A robot arm is turned on its base by a servo motor through a gear pair and a reducer, and this is the small gear on the motor's shaft. Heights count from the motor's flange face. The shaft is Ø19 and ends at 40 mm; its shoulder ends at 3 mm, and a key 6 mm wide, 2.5 mm proud, runs from 10 to 38 mm. The mating wheel has 64 teeth of module 1.5 and 20° pressure angle, thinned by 0.03 mm, and lies from 24 to 39 mm at a centre distance of 67.5 mm. The housing leaves a Ø45 bore round the gear. It carries 12 N m at peak and runs at up to 5,900 rpm in grease. Play at the pitch circle, both gears together, must stay under 0.07 mm. At the arm's full reach the pair loses 0.036 mm of it, and must still not bind. 800 are needed a year.

The centre distance fixes the teeth: 2 × 67.5/1.5 − 64 = 26. The tip circle is then Ø42, which leaves 1.5 mm to the housing.

At peak the tooth force is 12/0.0195 = 615 N, and bending is about 615/(15 × 1.5 × 0.35) = 78 MPa, which is low. Wear decides the material: each tooth meets the wheel 98 times a second. So the gear is turned and hobbed from 16MnCr5, case-hardened, and then ground in its bore and on the flanks of its teeth: hardening can warp them by more than the 0.01 mm that the play has to spare.

The teeth are 17 mm wide, 1 mm past the wheel at each end, so the wheel always bears on its full width. They are thinned by 0.03 mm, which makes 0.06 mm of play with the wheel, and leaves 0.024 mm at full reach.

Below them a Ø34 hub, smaller than the Ø35.25 root circle, lets the hob run out. It begins at 6 mm, clear of the shaft's shoulder, and takes an M5 set screw at 13 mm, a quarter turn from the keyway.

The model, in CadQuery:

```python
"""J1 pinion."""

import math
import cadquery as cq

LEAD_IN = 0.5
J1_MOTOR_FACE = 163
MODULE = 1.5
PINION_TEETH = 26
GEAR_LOW = 187
GEAR_WIDE = 15
BACKLASH = 0.03  # off each gear's teeth; the pair loses 0.036 at full reach
SHAFT = 19
KEYS = {SHAFT: (6, 2.5)}  # a key's width, and height over the shaft; for Ø19 the width is ISO 773's


def polar(r, degrees):
    return r * math.cos(math.radians(degrees)), r * math.sin(math.radians(degrees))


def keyway(d, low, high):
    wide, over = KEYS[d]
    return cq.Workplane("XY", origin=(0, 0, low)).box(d / 2 + over + 0.3, wide, high - low, centered=(False, True, False))


def gear_outline(teeth, z):
    """Involute teeth of 20 degrees, one of them on +x."""
    pitch = MODULE * teeth / 2
    base, root, tip = pitch * math.cos(math.radians(20)), pitch - 1.25 * MODULE, pitch + MODULE

    def involute(r):
        a = math.acos(min(1, base / r))
        return math.degrees(math.tan(a) - a)

    def half(r):
        return 90 / teeth - math.degrees(BACKLASH / 2 / pitch) + involute(pitch) - involute(r)

    radii = (root, (root + pitch) / 2, pitch, (pitch + tip) / 2, tip)
    outline = cq.Workplane("XY", origin=(0, 0, z))
    for k in range(teeth):
        middle = 360 * k / teeth
        rise, fall = ([polar(r, middle + side * half(r)) for r in radii] for side in (-1, 1))
        outline = outline.lineTo(*rise[0]) if k else outline.moveTo(*rise[0])
        outline = (
            outline.spline(rise[1:], includeCurrent=True)
            .lineTo(*fall[-1])
            .spline(fall[-2::-1], includeCurrent=True)
        )
    return outline.close()


PINION_LOW, PINION_HUB, PINION_SCREW = 6, 34, 13  # above the motor's face, but for the hub's diameter

low = GEAR_LOW - J1_MOTOR_FACE - 1
turn = 180 / PINION_TEETH

gear = gear_outline(PINION_TEETH, low).extrude(GEAR_WIDE + 2).rotate((0, 0, 0), (0, 0, 1), turn)
hub = cq.Workplane("XY", origin=(0, 0, PINION_LOW)).circle(PINION_HUB / 2).extrude(low - PINION_LOW)
screw = cq.Workplane("XZ", origin=(0, 0, PINION_SCREW)).circle(2.5).extrude(-30)

result = (
    hub.union(gear)
    .faces(">Z").workplane(origin=(0, 0, 0)).hole(SHAFT)
    .faces("<Z").edges().chamfer(LEAD_IN)
    .faces(">Z").edges("%CIRCLE").chamfer(LEAD_IN)
    .cut(keyway(SHAFT, -1, 60))
    .cut(screw)
)
```
